This tub carries everything in a 6.1 kg robotic mower: 40,000 a year, outdoors, IPX5. Datum: ground under the drive axle, x to the tail, z up, in mm.

- Motor mounts: 42 spigots with O-rings, axis z 97, faces y ±112, screws on 52 × 38
- Cutter, x 105: 70 cup; 70 × 85 × 8 lip seal from below; drum feet z 82, screws on radius 52.5
- Caster, x 257: two 8 × 12 × 10 bushes, flanges at z 106 and 143; rubber cap down to z 133; 180 N at 20 trail
- Battery from below: 94 × 73 × 19, centre x −82; plug at (−51, −28); cover with a foam gasket against z 66, screws (−104, ±61) and (−60, ±61)
- Board: 150 × 84 × 1.6, upright, x −31, centre z 116
- Lid: joint z 130, 4.5 sponge cord; it follows your rim
- Shell: four 15 mm rubber mounts on z 127 at (−102, ±107) and (205, ±80); in a bump its nose gives way and must land on the tub after 1.5, before it meets the wheels
- Skirt: against z 124, screws (160, ±116) and (272, ±67)

The tub must keep three drives in place and stay watertight, so I make it one PP-GF30 moulding with 3.5 mm walls and 1.5° draft. At this volume a mould with a slide for each motor seat pays.

The floor lies at z 66 and steps up to 114 over the caster. The battery bay is a pocket in the floor; a hole in its roof lets the pack's plug through.

The rim's groove is 3 mm deep and squeezes the 4.5 mm cord by a third; ten screw lugs stand outside it. Gussets carry the shell mounts' ears.

The caster's 180 N at 20 mm trail gives 3.6 N m, or 116 N on bushes 31 mm apart. That bends the 17 mm tower with about 6 MPa. Both bushes share one bore, cored small, then drilled and reamed to 12 mm, so that they line up.

Card guides and funnelled ribs let the board drop in from above.

The part in FreeCAD (millimetres):

```python
"""Lower chassis."""

import math
import FreeCAD as App
import Part
from FreeCAD import Vector

AXLE_Z = 97
SCREW_L = 13
PILOT = 3.1
BOSS_D = 8.4
CLEAR = 4.6
DRAFT, LAND = 0.75, 2.9  # a seat grips on a land without draft
SEAL_LEAD = 20
BUFFERS = [(-102, 107), (205, 80)]
BUFFER_D = 15
BUFFER_EAR_R, GUSSET_T, GUSSET_H, GUSSET_SPAN = 10.5, 2.2, 18, 14  # two gussets under each mount's ear
BUMP_STOP, BUMP_STOP_ANGLE, BUMP_STOP_W = (-127.5, 115.5), 145, 10  # the front ears end 1.5 mm behind the shell's nose and stop it short of the wheels
CHASSIS_PLAN = [(-138, 60, 22), (-72, 100, 30), (140, 100, 30), (190, 52, 30), (275, 42, 16)]  # corners and their radii
CHASSIS_WALL, CHASSIS_DRAFT, CHASSIS_EDGE_R = 3.5, 1.5, 7
FLOOR_Z, SEAM_Z, FLANGE_W = 66, 130, 7.5
GROOVE_W = 5.2
GROOVE_H = 3
EAR_Z, EAR_T = SEAM_Z - GROOVE_H, 3
STEP_X, STEP_Z = 196, 114  # the floor rises over the caster
LUGS = [(-150.5, 36), (-50, 112.5), (70, 112.5), (180, 79), (250, 57.5)]
SKIRT_SCREWS = [(160, 116), (272, 67)]
SKIRT_TOP = EAR_Z - EAR_T
RIB_T = 1.8
CLIP_XS, CLIP_Y, CLIP_TOP, CLIP_W, CLIP_DEPTH = (58, 122), 91.5, 126.5, 2.6, 9.5  # notched ribs that hold the looms
BAY_X, BAY_L, BAY_W, BAY_R, BAY_TOP = -82, 74, 96, 4, 88  # for five 18650 cells side by side
BAY_SCREWS = [(-104, 61), (-60, 61)]
BAY_DUCT = (-53, -28)
BAY_DUCT_SIZE = (14.5, 19, 2)
MOUNT_Y = 112
MOUNT_SCREWS = (26, 19)
SPIGOT_D = 42
COLLAR_D = 49
ORING_CORD = 2
GLAND_L = 3.2  # the mount's O-ring is squeezed by 25%
GEAR_FLANGE_D = 37
DISC_X = 105
CUP_R = 35
CUP_SEAL = (2 * CUP_R, 85, 8)
SEAT_TOP = FLOOR_Z + CUP_SEAL[2] + 0.5 + CHASSIS_WALL
DRUM_R = 37.9
DRUM_WALL = 2.5
DRUM_FOOT = 82
DRUM_SCREW_R = 52.5
CASTER_X = 257
TOWER_D, TOWER_FOOT, TOWER_TOP = 17, 106, 143
BUSH = (8, 12, 10, 16, 2)  # bore, outside, length, flange, its thickness; for a 12 H7 seat
STEM_CAP = (16.6, 1.2, 24, 133)  # bore, wall, depth, height of its mouth: it closes the tower, so that no seal drags on the stem
PCB_T = 1.6
MAIN_X, MAIN_Z, MAIN_W, MAIN_H, MAIN_SLOTS, SLOT_DEPTH = -31, 116, 150, 84, (-50, 0, 50), 4
GUIDE_TOP, GUIDE_LAP, GUIDE_T, GUIDE_DRAFT = 118, 2.5, 1.6, 0.5  # card guides hold the main board's top edge within 1.1 mm


def tan(degrees):
    return math.tan(math.radians(degrees))


def polar(r, degrees):
    return r * math.cos(math.radians(degrees)), r * math.sin(math.radians(degrees))


def both(points):
    """Each place on the left and on the right."""
    return [(x, side * y) for x, y in points for side in (-1, 1)]


def post(d, root, tip, at=(0, 0), draft=DRAFT):
    """A boss, or the core pin of a hole, along z: d at its tip and drafted towards its root."""
    height = abs(tip - root)
    return Part.makeCone(d / 2 + height * tan(draft), d / 2, height, Vector(*at, root), Vector(0, 0, tip - root))


def rod(d, z0, z1, at=(0, 0)):
    return Part.makeCylinder(d / 2, abs(z1 - z0), Vector(*at, min(z0, z1)))


def rib(a, b, root, tip, thickness=RIB_T, draft=DRAFT):
    """A drafted rib from a to b; thickness is that of its tip."""
    a, b = Vector(*a), Vector(*b)
    length, middle = (b - a).Length, (a + b) * 0.5
    along = (b - a).normalize()
    aside = Vector(-along.y, along.x, 0)
    wires = []
    for z, grow in ((root, 2 * abs(tip - root) * tan(draft)), (tip, 0)):
        u, v = along * ((length + grow) / 2), aside * ((thickness + grow) / 2)
        centre = middle + Vector(0, 0, z)
        wires.append(Part.makePolygon([centre - u - v, centre + u - v, centre + u + v, centre - u + v, centre - u - v]))
    return Part.makeLoft(wires, True, True)


def across(points, half):
    """A side view of corners (x, z), drawn across the mower."""
    corners = [Vector(x, -half, z) for x, z in points]
    return Part.Face(Part.makePolygon(corners + corners[:1])).extrude(Vector(0, 2 * half, 0))


def turned(points):
    """A profile of corners (r, z), revolved about z."""
    corners = [Vector(r, 0, z) for r, z in points]
    return Part.Face(Part.makePolygon(corners + corners[:1])).revolve(Vector(0, 0, 0), Vector(0, 0, 1), 360)


def round_corners(corners, grow, z):
    """The arcs at corners (x, y, r), counter-clockwise: start, middle, end, centre and turn of each."""
    arcs = []
    for i, (x, y, r) in enumerate(corners):
        corner = Vector(x, y, z)
        before = (corner - Vector(*corners[i - 1][:2], z)).normalize()
        after = (Vector(*corners[(i + 1) % len(corners)][:2], z) - corner).normalize()
        turn = math.atan2(before.cross(after).z, before.dot(after))
        bend = math.copysign(r, turn)  # negative at a hollow corner
        n0, n1 = Vector(before.y, -before.x, 0), Vector(after.y, -after.x, 0)
        centre = corner - before * (bend * math.tan(turn / 2)) - n0 * bend
        start, middle, end = [centre + n * (bend + grow) for n in (n0, (n0 + n1).normalize(), n1)]
        arcs.append((start, middle, end, centre, math.degrees(turn)))
    return arcs


def outline(arcs):
    """The closed wire through these arcs."""
    edges = []
    for i, (start, middle, end, _, _) in enumerate(arcs):
        edges.append(Part.makeLine(arcs[i - 1][2], start))
        edges.append(Part.Arc(start, middle, end).toShape())
    return Part.Wire(edges)


def drafted_block(corners, grow, root, tip, draft):
    """A block with round corners, grown by so much at the root and drafted towards the tip."""
    low = round_corners(corners, grow, root)
    if not draft:
        return Part.Face(outline(low)).extrude(Vector(0, 0, tip - root))
    high = round_corners(corners, grow - abs(tip - root) * tan(draft), tip)
    faces = [Part.Face(outline(low)), Part.Face(outline(high))]
    for i, (start, _, _, centre, turn) in enumerate(low):
        faces.append(Part.makeLine(start, high[i][0]).revolve(centre, Vector(0, 0, turn), abs(turn)))
        faces.append(Part.Face(Part.makePolygon([low[i - 1][2], start, high[i][0], high[i - 1][2], low[i - 1][2]])))
    return Part.makeSolid(Part.Shell(faces))


def rounded_box(length, width, radius, root, tip, at=(0, 0), draft=CHASSIS_DRAFT):
    """A drafted block with round corners, of these sizes at its root."""
    corners = [(at[0] + i * length / 2, at[1] + k * width / 2, radius) for i, k in ((-1, -1), (1, -1), (1, 1), (-1, 1))]
    return drafted_block(corners, 0, root, tip, draft)


def chassis_corners():
    return [*((x, -y, r) for x, y, r in CHASSIS_PLAN), *CHASSIS_PLAN[::-1]]


def chassis_prism(grow, root, tip, draft=0.0):
    """The chassis' outline, grown by so much at the root and drafted towards the tip."""
    return drafted_block(chassis_corners(), grow, root, tip, draft)


def tub_body(wall):
    """The lower chassis as a solid; with wall, the room inside it."""
    body = chassis_prism(-wall, SEAM_Z, FLOOR_Z + wall, CHASSIS_DRAFT)
    body = body.makeFillet(CHASSIS_EDGE_R - wall, [e for e in body.Edges if e.CenterOfMass.z < FLOOR_Z + wall + 0.01])
    step = STEP_X - wall
    body = body.cut(across([(step - 1.4, FLOOR_Z - 6), (step, STEP_Z + wall), (300, STEP_Z + wall), (300, FLOOR_Z - 6)], 120))
    body = body.cut(rounded_box(BAY_L + 2 * wall + 1.2, BAY_W + 2 * wall + 1.2, BAY_R + wall, FLOOR_Z - 1, BAY_TOP + wall, (BAY_X, 0)))
    seat = FLOOR_Z + CUP_SEAL[2] + 0.5
    r = CUP_SEAL[1] / 2 + wall
    mouth = [(r + 0.1 + 2.5 * tan(SEAL_LEAD), FLOOR_Z - 1), (r + 0.1, FLOOR_Z + 1.5)]
    if wall:
        cup = post(2 * r, FLOOR_Z - 1, seat + wall)
    else:
        cup = turned([(0, FLOOR_Z - 1), *mouth, (r, seat - LAND), (r, seat), (0, seat)])
    return body.cut(cup.translated(Vector(DISC_X, 0, 0)))


def axle_place(side, y):
    """z points out along the drive axle, y points up."""
    turn = App.Rotation(Vector(0, 0, 1), 180 if side > 0 else 0) * App.Rotation(Vector(1, 0, 0), 90)
    return App.Placement(Vector(0, side * y, AXLE_Z), turn)


def mount_screws():
    return [(i * MOUNT_SCREWS[0], k * MOUNT_SCREWS[1]) for i in (-1, 1) for k in (-1, 1)]


def drum_screws(x=0):
    return [(x + dx, y) for dx, y in (polar(DRUM_SCREW_R, a) for a in range(45, 360, 90))]


def bay_screws():
    return both(BAY_SCREWS)


def ear_place(place, anchor=0):
    """At an ear's hole, with x pointing away from the chassis' wall; and the distance to that wall, or to a line anchor out from it."""
    rim = outline(round_corners(chassis_corners(), anchor, 0))
    way = Vector(*place) - rim.distToShape(Part.Vertex(*place, 0))[1][0][0]
    return App.Placement(Vector(*place), App.Rotation(Vector(0, 0, 1), math.degrees(math.atan2(way.y, way.x)))), way.Length


def ears(places, radius, z, thickness, anchor):
    """Flat lugs from the chassis' rim, anchor out from its outline, to each place."""
    inside = chassis_prism(anchor, z - 1, z + thickness + 1)
    lugs = []
    for place in places:
        where, reach = ear_place(place, anchor)
        corners = [Vector(0, radius, 0), Vector(-reach - 3, radius + 3, 0), Vector(-reach - 3, -radius - 3, 0), Vector(0, -radius, 0)]
        tip = Part.Arc(corners[3], Vector(radius, 0, 0), corners[0]).toShape()
        lug = Part.Face(Part.Wire([*Part.makePolygon(corners).Edges, tip])).extrude(Vector(0, 0, thickness))
        lugs.append(lug.transformed(where.toMatrix()).translated(Vector(0, 0, z)).cut(inside))
    return [solid for lug in lugs for solid in lug.Solids]


def gussets(place):
    """Two webs from the chassis' wall to the tip of an ear."""
    where, reach = ear_place(place)
    run, rise = reach + 5, GUSSET_H - 2
    x, z = 5, SKIRT_TOP - 2
    below = across([(x - 2 * run, z - 2 * rise), (x + run, z + rise), (x + run, z - 2 * rise)], 20)
    webs = [rib((-reach - 14, y), (5, y), SKIRT_TOP + 1, SKIRT_TOP - GUSSET_H, GUSSET_T).cut(below) for y in (-GUSSET_SPAN / 2, GUSSET_SPAN / 2)]
    return [web.transformed(where.toMatrix()) for web in webs]


def bump_stop(side):
    """A front mount's ear runs on to a flat face that the shell's nose lands on."""
    way, face, ear = Vector(*polar(1, BUMP_STOP_ANGLE + 90)), Vector(*BUMP_STOP), Vector(*BUFFERS[0])
    corners = [face + way * (BUMP_STOP_W / 2), face - way * (BUMP_STOP_W / 2), ear - way * (BUFFER_EAR_R - 1), ear + way * (BUFFER_EAR_R - 1)]
    points = [Vector(p.x, side * p.y, SKIRT_TOP) for p in corners]
    return Part.Face(Part.makePolygon(points + points[:1])).extrude(Vector(0, 0, EAR_T))


def buffer_pocket(place):
    """A flared ring that centres the plate of a rubber mount."""
    r = BUFFER_D / 2 - 0.2
    corners = [(r, -1), (BUFFER_EAR_R - 0.3, -1), (BUFFER_EAR_R - 0.5, 2.6), (r + 1.8, 2.6), (r + 0.05, 1)]
    return turned(corners).translated(Vector(*place, EAR_Z))


def card_guide(side):
    """An upright channel for one end of the main board."""
    middle, root = MAIN_X + PCB_T / 2, FLOOR_Z + CHASSIS_WALL - 1
    play = 0.1 + (GUIDE_TOP - MAIN_Z + MAIN_H / 2) * tan(GUIDE_DRAFT)
    half, end = PCB_T / 2 + play + GUIDE_T / 2, side * (MAIN_W / 2 + 0.1 + play + GUIDE_T / 2)
    cheeks = [rib((middle + dx, side * (MAIN_W / 2 - GUIDE_LAP)), (middle + dx, end), root, GUIDE_TOP, GUIDE_T, GUIDE_DRAFT) for dx in (-half, half)]
    guide = rib((middle - half - 3, end), (middle + half + 3, end), root, GUIDE_TOP, GUIDE_T, GUIDE_DRAFT).fuse(cheeks)
    return guide.cut(across([(middle, GUIDE_TOP - 5), (middle + 1.2 * half, GUIDE_TOP + 1), (middle - 1.2 * half, GUIDE_TOP + 1)], abs(end) - GUIDE_T / 2 - 0.1))


def slotted_rib(y, root, tip):
    """A rib whose funnelled notch takes an edge of the main board."""
    way, half = math.copysign(1, tip - root), PCB_T / 2 + 0.1
    notch = [(-half, -SLOT_DEPTH), (half, -SLOT_DEPTH), (half + 0.05, -2), (half + 3, 0.5), (-half - 3, 0.5), (-half - 0.05, -2)]
    middle = MAIN_X + PCB_T / 2
    return rib((middle - 6, y), (middle + 6, y), root, tip).cut(across([(middle + dx, tip + way * dz) for dx, dz in notch], 120))


def loom_clip(place):
    """A rib on the side wall, notched at its top for a loom."""
    x, y = place
    side, wall = math.copysign(1, y), CHASSIS_PLAN[1][1] - CHASSIS_WALL + 0.3
    notch = rib((x - 4, y), (x + 4, y), CLIP_TOP + 1, CLIP_TOP - CLIP_DEPTH, CLIP_W)
    return rib((x, y - side * 4), (x, side * wall), FLOOR_Z + CHASSIS_WALL - 1, CLIP_TOP, 1.4).cut(notch)


floor, wall_y, gland = FLOOR_Z + CHASSIS_WALL, CHASSIS_PLAN[1][1] - 3, SPIGOT_D / 2 + 0.75 * ORING_CORD
tub = tub_body(0)
# the rim is drafted underneath, with the groove for the cord on top
under = chassis_prism(FLANGE_W, SKIRT_TOP + 0.6, SKIRT_TOP + 0.2, math.degrees(math.atan2(FLANGE_W + 1, 0.4)))
rim = chassis_prism(FLANGE_W, SKIRT_TOP + 0.6, SEAM_Z)
tub = tub.fuse([under, rim]).removeSplitter()
tub = tub.cut(chassis_prism(GROOVE_W, EAR_Z, SEAM_Z).cut(chassis_prism(0.1, EAR_Z, SEAM_Z)))
tub = tub.fuse(ears(both(BUFFERS), BUFFER_EAR_R, SKIRT_TOP, EAR_T, -1) + ears(both(SKIRT_SCREWS), 6.5, SKIRT_TOP, EAR_T, GROOVE_W + 0.5))
tub = tub.fuse([bump_stop(side) for side in (-1, 1)])
tub = tub.fuse([solid for p in both(BUFFERS) for solid in (*gussets(p), buffer_pocket(p))])
tub = tub.fuse(ears(both(LUGS), BOSS_D / 2 + 0.6, EAR_Z, GROOVE_H, GROOVE_W + 1))
tub = tub.fuse([post(BOSS_D, EAR_Z, SEAM_Z - SCREW_L, p) for p in both(LUGS)])
for side in (-1, 1):  # seats of the motor mounts
    where = axle_place(side, MOUNT_Y).toMatrix()
    seats = [post(COLLAR_D, wall_y - MOUNT_Y, 0), *(post(BOSS_D, wall_y - MOUNT_Y, 0, p) for p in mount_screws())]
    tub = tub.fuse([s.transformed(where) for s in seats])
tub = tub.removeSplitter()
tub = tub.cut(tub_body(CHASSIS_WALL))
for side in (-1, 1):
    where = axle_place(side, MOUNT_Y).toMatrix()
    bores = [post(SPIGOT_D + 0.1, 0, -20), turned([(0, 0), (gland + 0.4, 0), (gland, -0.8), (gland, -GLAND_L), (0, -GLAND_L)]), *(post(PILOT, 0, -SCREW_L, p) for p in mount_screws())]
    tub = tub.cut([s.transformed(where) for s in bores])
tub = tub.fuse(turned([(DRUM_R + DRUM_WALL + 0.7, SEAT_TOP - 1), (DRUM_R + DRUM_WALL + 3.2, SEAT_TOP - 1), (DRUM_R + DRUM_WALL + 3.1, DRUM_FOOT), (DRUM_R + DRUM_WALL + 0.8, DRUM_FOOT)]).translated(Vector(DISC_X, 0, 0)))
tub = tub.fuse([post(BOSS_D, floor - 1, DRUM_FOOT, p) for p in drum_screws(DISC_X)] + [post(BOSS_D, floor - 1, FLOOR_Z + SCREW_L + 1, p) for p in bay_screws()])
tub = tub.fuse([rib(*((DISC_X + dx, y) for dx, y in (polar(r, a) for r in (CUP_SEAL[1] / 2 + 2, 82))), floor - 1, floor + 5) for a in range(0, 360, 30) if a != 180])
tub = tub.fuse([slotted_rib(y, floor - 1, MAIN_Z - MAIN_H / 2 + SLOT_DEPTH) for y in MAIN_SLOTS])
tub = tub.fuse([card_guide(side) for side in (-1, 1)])
tub = tub.fuse([rib((-12, y), (12, y), floor - 1, AXLE_Z - GEAR_FLANGE_D / 2 - 0.5) for _, y in both([(0, 30), (0, 70)])])
tub = tub.fuse([loom_clip(p) for p in both([(x, CLIP_Y) for x in CLIP_XS])])
tub = tub.fuse([post(TOWER_D, STEP_Z + 1, tip, (CASTER_X, 0)) for tip in (TOWER_FOOT, TOWER_TOP)])
tub = tub.fuse([rib(*((CASTER_X + dx, y) for dx, y in (polar(r, a) for r in (BUSH[1] / 2 + 2, 14))), STEP_Z + 1, STEM_CAP[3]) for a in (90, 180, 270)])  # the stem's cap seats on these ribs
tub = tub.cut(rod(BUSH[1], TOWER_FOOT, TOWER_TOP, (CASTER_X, 0)))  # one reamed bore keeps the swivel's bushes in line
tub = tub.cut([rod(2 * CUP_R + 0.6, FLOOR_Z, DRUM_FOOT, (DISC_X, 0)), rounded_box(*BAY_DUCT_SIZE, BAY_TOP - 1, BAY_TOP + 4, BAY_DUCT, 0)])
tub = tub.cut([post(PILOT, SEAM_Z, SEAM_Z - SCREW_L + 2, p) for p in both(LUGS)] + [post(PILOT, DRUM_FOOT, DRUM_FOOT - SCREW_L + 2, p) for p in drum_screws(DISC_X)])
tub = tub.cut([post(PILOT, FLOOR_Z, FLOOR_Z + SCREW_L - 2, p) for p in bay_screws()] + [rod(CLEAR, SKIRT_TOP, EAR_Z, p) for p in both(BUFFERS + SKIRT_SCREWS)])

result = tub.removeSplitter()
Part.show(result)
```
